Between a window handle's lever and the gearbox inside the sash, this spindle carries the hand's torque: 10 N m in use and 16 N m if the gearbox jams. The gearbox has a 7 mm square hub, which the spindle must enter easily and reach to between 30 and 35 mm behind the sash's face.

The other end sits in the lever, a zinc die casting. The lever's neck, 11.9 mm across with four flats 10 mm apart on its first millimetre, runs from 1.25 mm to 12.8 mm in front of the sash's face. Beyond that the head's front slopes: solid metal ends at about 37 mm on the spindle's axis, but at 31 mm by 4.5 mm above it. A pocket begins about 5.5 mm below the axis. The spindle must not turn or pull out in the lever. It sees condensation, and 200,000 a year are wanted.

At 16 N m a 6.95 mm square sees 16,000 / (0.208 x 6.95³) = 229 MPa of shear. That is too much for zinc but easy for tempered steel. I choose boron steel 23MnB4, hardened, tempered and zinc plated. The lever is cast round it.

Cold forming from 9 mm round wire gives square and anchor in one piece without cutting. The last 5.5 mm stay round as a head, which stands out past the flats and locks in the zinc. The square has about a quarter less section than the wire, a moderate reduction. Its corners stay blunt, on a 9 mm circle, and still leave 1.45 mm of zinc round them in the neck.

The spindle is 61.5 mm long and reaches 32 mm behind the sash's face. The free end is chamfered by 1.2 mm to find the hub, and 0.05 mm off the nominal square leaves room for the plating.

CAD program (CadQuery, mm):

```python
"""Spindle."""

import cadquery as cq

LUG_H = 2
SQUARE, CORNERS, PROJECTION, POINT = 6.95, 9, 30 + LUG_H, 1.2
HEAD_Z, HEAD_TOP, HEAD_BEVEL = 24, 29.5, 2.5  # the round head that anchors it


def spindle_profile(end):
    r = CORNERS / 2
    return [(0, end), (r - POINT, end), (r, end + POINT), (r, HEAD_TOP - HEAD_BEVEL), (r - HEAD_BEVEL, HEAD_TOP), (0, HEAD_TOP)]


# The square is extruded from round wire, which also gives the head, so its corners are blunt
spindle = (
    cq.Workplane("XZ")
    .polyline(spindle_profile(-PROJECTION))
    .close()
    .revolve(360, (0, 0, 0), (0, 1, 0))
)
# The die's lead-in under the head is left out
spindle = spindle.cut(
    cq.Workplane("XY", origin=(0, 0, HEAD_Z))
    .circle(CORNERS)
    .rect(SQUARE, SQUARE)
    .extrude(-HEAD_Z - PROJECTION)
)

result = spindle
```
